Please design the nut that clamps a ball screw's bearings. It goes on an M12 × 1 thread and bears on a collar of 16 mm outside diameter. Take that bearing face as zero and measure outward.

It works inside a round recess, 26 mm across, that ends at 6 mm. A chip shield stands at 7 mm, so the nut may stand out 0.5 mm at most. A standard socket must go over it inside the recess. The only other way in is a radial hole, 3.4 mm wide, centred at 3 mm.

Screw thrust reaches 2.1 kN either way and the bearings must stay clamped, with a good reserve. The screw reverses constantly at up to 600 rpm, so the nut must not work loose, yet it has to come off for bearing changes without heat. 20 a year.

A socket has to fit in 26 mm, which points to a hexagon of 18 mm across flats. The nut is 6 mm long, so it ends flush with the recess and clears the shield by 1 mm.

It starts as C45 hexagon bar. The thread and the bearing face are cut in one chucking, because a face out of square would bend the screw's journal. Tightened to 10 N m, it clamps with about 10 / (0.2 × 0.012) = 4.2 kN, twice the thrust.

For locking, an M3 thread enters the middle of one flat, 3 mm from the bearing face and in line with the access hole. The wall there is 3 mm, enough for four turns of the set screw's thread. A brass-tipped set screw presses on the screw's thread without marking it, and it undoes without heat.

Both ends are bevelled at 30° down to 17.5 mm, still wider than the collar. Both thread mouths are opened to 12.6 mm.

The part in build123d (millimetres):

```python
"""Lock nut. M12 x 1. It bears at z = 0; its set screw enters the flat at +y."""

import math
from build123d import *

BEARING_BORE = 12
LOCK_NUT_AF, LOCK_NUT_L, LOCK_NUT_FACE_D, LOCK_NUT_BEVEL = 18, 6, 17.5, 30  # flush with the housing; 10 N m clamp the stack with 4 kN
LOCK_NUT_MOUTH = 12.6
LOCK_SCREW = 3


def polar(radius, angle):
    return radius * math.cos(math.radians(angle)), radius * math.sin(math.radians(angle))


def radial(at, angle, radius):
    """A place on a nut whose z points outward."""
    return Plane((*polar(radius, angle), at), x_dir=(0, 0, 1), z_dir=(*polar(1, angle), 0))


bevel = LOCK_NUT_L / 2 / math.tan(math.radians(LOCK_NUT_BEVEL))
with BuildPart() as nut:
    with BuildSketch():
        RegularPolygon(LOCK_NUT_AF / 2, 6, major_radius=False)
    extrude(amount=LOCK_NUT_L)
    with BuildSketch(Plane.XZ):
        Polygon((0, 0), (LOCK_NUT_FACE_D / 2, 0), (LOCK_NUT_FACE_D / 2 + bevel, LOCK_NUT_L / 2), (LOCK_NUT_FACE_D / 2, LOCK_NUT_L), (0, LOCK_NUT_L), align=None)
    revolve(axis=Axis.Z, mode=Mode.INTERSECT)
    with Locations(Pos(0, 0, LOCK_NUT_L), Rot(180, 0, 0)):
        CounterSinkHole(BEARING_BORE / 2, LOCK_NUT_MOUTH / 2, counter_sink_angle=90)
    with Locations(radial(LOCK_NUT_L / 2, 90, LOCK_NUT_AF / 2)):
        Hole(LOCK_SCREW / 2, LOCK_NUT_AF / 2)

result = nut.part
```
